Twenty-four stator coils have to be joined into three phases, connected in star, by one flat ring that lies on their heads and is sealed in resin between diameters 66.3 and 82.5. Angles count from the first tooth, with a tooth every 15 degrees. Two wire ends per tooth, 1.35 mm radially by 0.4, rise at radius 39.6, 3.2 degrees either side of it. A 2.3 mm square stud is soldered on top over each end at +3.2 degrees. On radius 36, three terminals with 2 mm shanks stand at 32.7, 44 and 55.3 degrees, and two with 1.2 mm shanks at 63.4 and 70.3. Their grip length is 1.2 mm. A thermistor's 0.25 mm leads pass at radii 35.45 and 36.55, at 82.5 degrees. The resin's top is 1.89 mm above the coil heads. Phase current is 10.9 A, and we build 10,000 a year.

Forty-eight stiff wire ends won't all find closed holes at once. I let them enter open notches in the rim instead: 0.9 mm wide, so each wire has 0.25 mm a side, and running in to radius 38.6.

The ring is FR4, 1.2 mm thick to suit the terminals' grip, which leaves 0.69 mm of resin above it. Six copper layers hold the phase rings, star point and links; etching makes them all in one piece.

The outside is 81.6 mm. That supports the studs out to their corners and keeps about 0.45 mm of resin round the rim. The bore of 67.2 keeps the same cover inside. Between the bore and the notches, 5 mm of width remains for the copper rings.

Terminal holes are 2.1 and 1.3 mm, 0.1 over their shanks for solder. The thermistor's holes are 0.4 mm.

The model, in CadQuery:

```python
"""Board. Six layers: phase rings, star point and links. Open notches in the rim take the coils' ends."""

from math import cos, radians, sin
import cadquery as cq

TEETH = 24
PITCH = 360 / TEETH
BOARD_D, BOARD_BORE, BOARD_T = 81.6, 67.2, 1.2
STUD_ANGLE = 3.2
LINK_ANGLE = -STUD_ANGLE  # of a coil's finish
NOTCH_CIRCLE, NOTCH_W, SOLDER_PLAY = 77.2, 0.9, 0.1
NOTCH_LENGTH = BOARD_D - NOTCH_CIRCLE  # of the slot that the rim cuts in half
TERMINAL_CIRCLE = 72
PHASE_MIDDLE, PHASE_PITCH = 44, 11.3
PHASE_ANGLES = [PHASE_MIDDLE + k * PHASE_PITCH for k in (-1, 0, 1)]
SENSOR_ANGLES = [63.4, 70.3]
PHASE_SHANK = 2
SENSOR_SHANK = 1.2
NTC_ANGLE = 5.5 * PITCH  # between two coil heads
NTC_PITCH = 1.1
NTC_HOLE = 0.4


def polar(diameter, angle):
    return diameter / 2 * cos(radians(angle)), diameter / 2 * sin(radians(angle))


board = cq.Workplane("XY").circle(BOARD_D / 2).circle(BOARD_BORE / 2).extrude(BOARD_T)

for angle in (STUD_ANGLE, LINK_ANGLE):
    notches = (
        cq.Workplane("XY")
        .polarArray(BOARD_D / 2, angle, 360, TEETH)
        .slot2D(NOTCH_LENGTH, NOTCH_W)
        .extrude(BOARD_T)
    )
    board = board.cut(notches)

for angles, shank in ((PHASE_ANGLES, PHASE_SHANK), (SENSOR_ANGLES, SENSOR_SHANK)):
    holes = (
        cq.Workplane("XY")
        .pushPoints([polar(TERMINAL_CIRCLE, a) for a in angles])
        .circle((shank + SOLDER_PLAY) / 2)
        .extrude(BOARD_T)
    )
    board = board.cut(holes)

ntc_holes = (
    cq.Workplane("XY")
    .pushPoints([polar(TERMINAL_CIRCLE + d, NTC_ANGLE) for d in (-NTC_PITCH, NTC_PITCH)])
    .circle(NTC_HOLE / 2)
    .extrude(BOARD_T)
)
board = board.cut(ntc_holes)

result = board
```
